We need a guide for the sliding cutter motor of a robotic mower. It holds the motor's cup upright, stops it turning and ends its downward travel.

From the cutter's axis, with z = 0 on the chassis bosses:

- Six bosses for 3.9 mm screws stand on a 58 mm radius, the first at 30 degrees from x.
- A rubber bellows flange lies inside them. Its bead, at a radius of 51 to 52.6 mm, stands 0.7 mm proud and must be pressed flat. The folds hang below, with 38 mm inner radius.
- The cup is a cylinder of 34 mm radius. It spans z = -36.5 to 58 at its highest and travels 40 mm down. Two arms on the x axis, 10 mm wide, reach a radius of 42.4 mm; their undersides must stop at z = 5.
- A rotating sleeve stands at z = 3, with a bore radius of 43.5 mm at its foot. Its inner ribs leave a radius of 38 mm.

Loads: 100 N sideways at z = -103 with the cup down, 2 N m about the axis, and 140 N on the lower stop. Dust gets in; no grease. Build rate: 100,000 a year.

The worst case is the cup at its lowest, pushed sideways at the blades. The guide therefore reaches down to z = -27 inside the bellows, which keeps 45 mm of cup engaged. The lower edge then takes 100 x (76 + 45) / 45 = 270 N.

It is one PP-GF30 moulding, parted at the flange. The bore is tightest there, with 0.2 mm of play on the radius, and opens by draft both ways: to 0.45 mm at the foot and 0.7 mm at the top. That play is the price of a simple tool.

Two slots, 10.3 mm wide at their floor, hold the arms against turning. Their floors at z = 5 are the lower stop. The post's outside tapers from 37.7 to 37.1 mm, inside the sleeve's ribs.

The 3 mm flange presses the bellows bead flat and carries the sleeve. A ring on it, 1.7 mm high and 43.1 mm in radius, centres the sleeve's foot.

The model, in CadQuery:

```python
"""Guide drum. Here z counts from the ground: the chassis bosses, the brief's z = 0, are at GUIDE_Z = 123."""

import cadquery as cq

CUT_HIGH = 60
CUT_LOW = 20
BIG = (3.9, 3.1, 4.4, 8)
CUP_R = 34
CUP_TOP = 181
ARM = (10, 13)
GUIDE_Z, GUIDE_FOOT, GUIDE_R, GUIDE_SCREW_R, GUIDE_SCREWS = 123, 96, 37.4, 58, 6
SLEEVE_R = 43

TRAVEL = CUT_HIGH - CUT_LOW
GUIDE_FLANGE_R = GUIDE_SCREW_R + 5.5

flange, slot_floor = GUIDE_Z + 3, CUP_TOP - ARM[1] - TRAVEL

drum = (
    cq.Workplane("XZ")
    .polyline([
        (CUP_R + 0.2, GUIDE_Z),
        (CUP_R + 0.45, GUIDE_FOOT),
        (GUIDE_R - 0.6, GUIDE_FOOT),
        (GUIDE_R - 0.3, GUIDE_Z),
        (GUIDE_FLANGE_R, GUIDE_Z),
        (GUIDE_FLANGE_R - 0.1, flange),
        (SLEEVE_R + 0.2, flange),
        (SLEEVE_R + 0.1, slot_floor - 0.3),
        (GUIDE_R + 2.5, slot_floor - 0.3),
        (GUIDE_R + 2.4, flange),
        (GUIDE_R + 0.3, flange),
        (GUIDE_R - 0.3, CUP_TOP - 0.5),
        (CUP_R + 0.7, CUP_TOP - 0.5),
    ])
    .close()
    .revolve(360, (0, 0, 0), (0, 1, 0))
)

slot = (
    cq.Workplane("XY", origin=(0, 0, slot_floor))
    .rect(2 * GUIDE_R + 4, ARM[0] + 0.3)
    .extrude(60, taper=-0.5)
)

screw_holes = (
    cq.Workplane("XY", origin=(0, 0, GUIDE_Z - 1))
    .polarArray(GUIDE_SCREW_R, 30, 360, GUIDE_SCREWS)
    .circle(BIG[2] / 2)
    .extrude(flange + 1 - (GUIDE_Z - 1))
)

result = drum.cut(slot).cut(screw_holes)
```
